- Job: removable front or rear wall of an indoor transformer cabinet, leaving an air outlet above it.
- Datum: z = 0 at the body's underside, y = 0 at its middle, x = 0 on the seating face, +x outward.
- Seat: side flanges from y = ±505 to ±530.
- M6 nuts: y = ±514.5 at z = 88, 331, 574, 817 and 1060; y = ±162 and ±486 at z = 22.
- Cover above: its lip hangs from x = 6 to 8, down to z = 1192.
- A slotted guard lies inside, its top at z = 1084 and its edge at x = -6.
- Outlet between panel and lip: at least 0.07 m². Falling drips must stay out.
- One fitter lifts it off: 25 kg at most.
- 800 a year.

One person must lift a wall more than a metre square, so weight sets the sheet. In 2 mm DC01 steel it weighs about 19 kg; 3 mm would give 29. It is laser-cut, bent once and powder-coated.

The flat part is 1052 mm wide and laps each side flange by 21 mm. Fourteen 7.5 mm holes give the M6 screws play. Above z = 1076 the sheet narrows to 1005 mm, to pass between the flanges with 2.5 mm a side.

From z = 1084 it leans inward by 50° for 88 mm. That leaves about 85 mm to the cover's lip, or 0.085 m² of outlet, while the slope stands as a sill that turns splashes outward. Drips from the lip fall 4 mm clear of the panel's outer face. Small notches relieve the corners where the width changes, and the bend starts above them.

CAD program (FreeCAD, mm):

```python
"""Access panel."""

import math

import FreeCAD as App
import Part
from FreeCAD import Vector

SHEET = 2
FOOT_HEIGHT = 76
PANEL_WIDTH, PANEL_SHOULDER_Z = 1052, 1152
SLOPE_Z, SLOPE_WIDTH, SLOPE_LENGTH, SLOPE_ANGLE = 1160, 1005, 88, 50
NOTCH_WIDTH, NOTCH_DEPTH, PANEL_CORNER = 4, 4, 2
SCREW_CLEAR = 7.5
SILL_SCREW_YS = [324 * (k - 1.5) for k in range(4)]
EDGE_SCREW_Y, EDGE_SCREW_ZS = 514.5, [164 + 243 * k for k in range(5)]
SILL_SCREW_Z = 98
BOTH = (-1, 1)
PANEL_SCREWS = [(s * EDGE_SCREW_Y, z) for s in BOTH for z in EDGE_SCREW_ZS] + [(y, SILL_SCREW_Z) for y in SILL_SCREW_YS]


def folded(points, thickness, radius):
    """Section of a bent sheet, from the three corners of its middle line and its inside radius."""
    start, corner, end = points
    half = thickness / 2
    u = (corner - start).normalize()
    v = (end - corner).normalize()
    turn = u.getAngle(v)
    setback = (radius + half) * math.tan(turn / 2)
    a, b = corner - u * setback, corner + v * setback
    inward = (v - u).normalize()
    centre = corner + inward * ((radius + half) / math.cos(turn / 2))
    m = (centre - a).normalize() * half
    n = (centre - b).normalize() * half
    return Part.Face(Part.Wire([
        Part.LineSegment(start + m, a + m).toShape(),
        Part.Arc(a + m, centre - inward * radius, b + n).toShape(),
        Part.LineSegment(b + n, end + n).toShape(),
        Part.LineSegment(end + n, end - n).toShape(),
        Part.LineSegment(end - n, b - n).toShape(),
        Part.Arc(b - n, centre - inward * (radius + thickness), a - m).toShape(),
        Part.LineSegment(a - m, start - m).toShape(),
        Part.LineSegment(start - m, start + m).toShape(),
    ]))


def notch(y, top):
    """Round-bottomed notch centred on y, cut down from the height top."""
    r = NOTCH_WIDTH / 2
    low, high = top - NOTCH_DEPTH, top + NOTCH_DEPTH
    p1, p2 = Vector(0, y - r, high), Vector(0, y - r, low + r)
    p3, p4 = Vector(0, y + r, low + r), Vector(0, y + r, high)
    outline = Part.Wire([
        Part.LineSegment(p1, p2).toShape(),
        Part.Arc(p2, Vector(0, y, low), p3).toShape(),
        Part.LineSegment(p3, p4).toShape(),
        Part.LineSegment(p4, p1).toShape(),
    ])
    return Part.Face(outline).extrude(Vector(SHEET, 0, 0))


mid, knee, shoulder = SHEET / 2, SLOPE_Z - FOOT_HEIGHT, PANEL_SHOULDER_Z - FOOT_HEIGHT
slope = math.radians(SLOPE_ANGLE)
tip = (mid - SLOPE_LENGTH * math.sin(slope), knee + SLOPE_LENGTH * math.cos(slope))

middle_line = [Vector(x, -SLOPE_WIDTH / 2, z) for x, z in [(mid, 0), (mid, knee), tip]]
part = folded(middle_line, SHEET, SHEET).extrude(Vector(0, SLOPE_WIDTH, 0))
panel = Part.makeBox(SHEET, PANEL_WIDTH, shoulder, Vector(0, -PANEL_WIDTH / 2, 0))
part = part.fuse(panel).removeSplitter()

# the panel's four outer corners and the two at the tip of the slope
corners = [e for e in part.Edges if isinstance(e.Curve, Part.Line) and abs(e.Length - SHEET) < 1e-4]
rounded = [
    e for e in corners
    if abs(abs(e.CenterOfMass.y) - PANEL_WIDTH / 2) < 1e-4 or e.CenterOfMass.z > knee
]
part = part.makeFillet(PANEL_CORNER, rounded)

cuts = [notch(s * (SLOPE_WIDTH + NOTCH_WIDTH) / 2, shoulder) for s in BOTH]
cuts += [
    Part.makeCylinder(SCREW_CLEAR / 2, SHEET, Vector(0, y, z - FOOT_HEIGHT), Vector(1, 0, 0))
    for y, z in PANEL_SCREWS
]

result = part.cut(cuts).removeSplitter()
Part.show(result)
```
